This dark pane hides the front of a spinning lidar on a robot's roof. It is glued into a recess of the turning cover: 100.6° long, 14.3 mm high, with its floor at a radius of 30.85 mm in a body of 66 mm diameter, and it should lie flush with that body. The floor is only a ledge round the edge: behind the pane the body is open over 92°, from 2 mm above the pane's lower edge to 1 mm below its upper one. Behind it, 9 mm above the pane's lower edge and 38° to either side of its middle, are the lidar's laser and lens, each 6 mm across, in a head of 59.6 mm diameter. Both look straight ahead, parallel to the line out through the pane's middle. Neither beam may be bent or weakened. The cover turns at 10 turns a second, indoors. Sixty panes are needed a year.

A curved pane in front of a laser acts as a weak lens and bends both the outgoing and the returning beam. So the window covers only what should not be seen, and has two open holes where the lidar looks out. They are 7 mm high, half a millimetre more above and below than the optics. Round holes of that size would not be enough: they would point 38° to either side while laser and lens look straight ahead, so the pane would cover about a third of each opening. Each hole is therefore lengthened by 3 mm toward the pane's middle, to a slot 10 mm long and 7 mm high in the flat sheet. Seen from straight ahead, it clears the optics by over half a millimetre toward the middle and by about 0.3 mm at its other end.

It is cut by laser from 2 mm dark acrylic, holes included, while still flat, and then bent hot over a drum. That needs only the drum as a tool, which suits 60 a year. Bent, it has an outside radius of 33 mm, flush with the body, and an inside radius of 31 mm, which leaves 0.15 mm for glue.

At 100° long and 14 mm high it keeps a little room in the recess. Each hole ends about 3 mm short of the pane's end, so a sound strip remains there for the bond.

The part in build123d (millimetres):

```python
"""Lidar window."""

from build123d import *

TURRET_D = 66
TURRET_WALL = 3
WINDOW_Z = (286, 300)
WINDOW_ARC = 100
WINDOW_T = 2
EYE_D, EYE_TURN, EYE_Z = 7, 38, 295  # the openings for the lidar's laser and lens
EYE_SLOT = 3  # they are so much longer toward the pane's middle, as laser and lens look straight ahead
LIDAR_HEAD = (59.6, 22)


def sector(d, width, arc, z0, z1):
    """A part of a ring, with its middle on +x."""
    with BuildPart() as part:
        with BuildSketch(Plane.XZ.rotated((0, 0, -arc / 2))):
            Polygon((d / 2 - width, z0), (d / 2, z0), (d / 2, z1), (d / 2 - width, z1), align=None)
        revolve(axis=Axis.Z, revolution_arc=arc)
    return part.part


def eyes(z):
    """Where laser and lens look out, seen from a piece whose foot lies at the height z."""
    return [Rot(0, 0, side * EYE_TURN) * Pos(LIDAR_HEAD[0] / 2, 0, EYE_Z - z) * Rot(0, 90, 0) for side in (-1, 1)]


with BuildPart() as window:
    add(sector(TURRET_D, WINDOW_T, WINDOW_ARC, 0, WINDOW_Z[1] - WINDOW_Z[0]))
    for side, eye in zip((-1, 1), eyes(WINDOW_Z[0])):  # open: a curved pane would bend the two beams
        with BuildSketch(Plane(eye * Pos(0, -side * EYE_SLOT / 2, 0))):
            SlotOverall(EYE_D + EYE_SLOT, EYE_D, rotation=90)
        extrude(amount=2 * TURRET_WALL, both=True, mode=Mode.SUBTRACT)

result = window.part
```
